Where the terminal box sits on our round DC motor, the leads pass from one into the other. The joint between them needs a seal against dust and stray damp.

The motor is 122 mm across. Under the box a joint between frame tube and end shield crosses the sealed area, and the shield tapers slightly. The box's skirt rests on the motor and leaves a curved gap of 2 mm. The space for the seal is 42 mm along the motor; round it, the box presses on a width of 37 mm.

From the middle of that space (along the motor, round it), these pass through:
- the leads' rubber grommet, 15 mm across, at (9, 0)
- two M4 screws, at (-15, -12.5) and (15, 12.5)
- a 9 mm metal foot of the box, at (-12.5, 10.5), which must bear directly on the tube under the earth screw.

It is fitted once, over the leads, before the box goes on. One per motor, 3,000 a year, air up to 40 °C.

The seal has to follow a curve, a slight taper and a joint line under only three small screws. Soft closed-cell foam does that with little force, and its closed cells do not soak up damp. A moulded rubber saddle would need a tool for the same result.

The sheet is 3 mm thick and is squeezed to the 2 mm gap. That third of its thickness takes up the joint and the taper. It is cut flat, 41 x 37 mm, and simply laid round the motor.

A 16.5 mm hole clears the 15 mm grommet. Two 5 mm holes pass the M4 screws. A 10 mm hole surrounds the 9 mm foot, so no foam gets under it and the earth screw clamps it straight onto the tube.

A steel-rule die cuts everything in one stroke. No web is narrower than 3 mm, so the foam neither tears in the die nor when it is pulled over the leads.

CAD program (FreeCAD, mm):

```python
"""Base gasket. Cut flat, it lies round the motor.

X is the motor's axis; the origin is on it, straight below the middle of the space for the seal.
Drawn at its full 3 mm, before the box squeezes it.
"""

import math

import FreeCAD as App
import Part
from FreeCAD import Vector

MOTOR_D = 122
BOX_FLOOR = 66
BOX_SCREWS = [(-15, -12.5), (15, 12.5)]
LEAD_AT = 9
LEAD_HOLE = 16.5
PAD, PAD_T, PAD_SET = (41, 37), 3, 2  # the foam gasket under the box
EARTH_AT = (-12.5, 10.5)
EARTH_D = 9

PAD_R = (MOTOR_D + PAD_SET - PAD_T) / 2
PAD_ARC = math.degrees(PAD[1] / (PAD_R + PAD_T / 2))
PAD_HOLES = [((LEAD_AT, 0), LEAD_HOLE), (EARTH_AT, EARTH_D + 1), *((p, 5) for p in BOX_SCREWS)]

ORIGIN = Vector(0, 0, 0)
X_AXIS = Vector(1, 0, 0)

x0, x1 = -PAD[0] / 2, PAD[0] / 2
z0, z1 = PAD_R, PAD_R + PAD_T
profile = Part.Face(Part.makePolygon([
    Vector(x0, 0, z0),
    Vector(x1, 0, z0),
    Vector(x1, 0, z1),
    Vector(x0, 0, z1),
    Vector(x0, 0, z0),
]))
gasket = profile.rotated(ORIGIN, X_AXIS, -PAD_ARC / 2).revolve(ORIGIN, X_AXIS, PAD_ARC)

for (x, y), d in PAD_HOLES:
    drill = Part.makeCylinder(d / 2, 3 * PAD_T, Vector(x, 0, BOX_FLOOR), Vector(0, 0, -1))
    gasket = gasket.cut(drill.rotated(ORIGIN, X_AXIS, -PAD_ARC * y / PAD[1]))

result = gasket
Part.show(result)
```
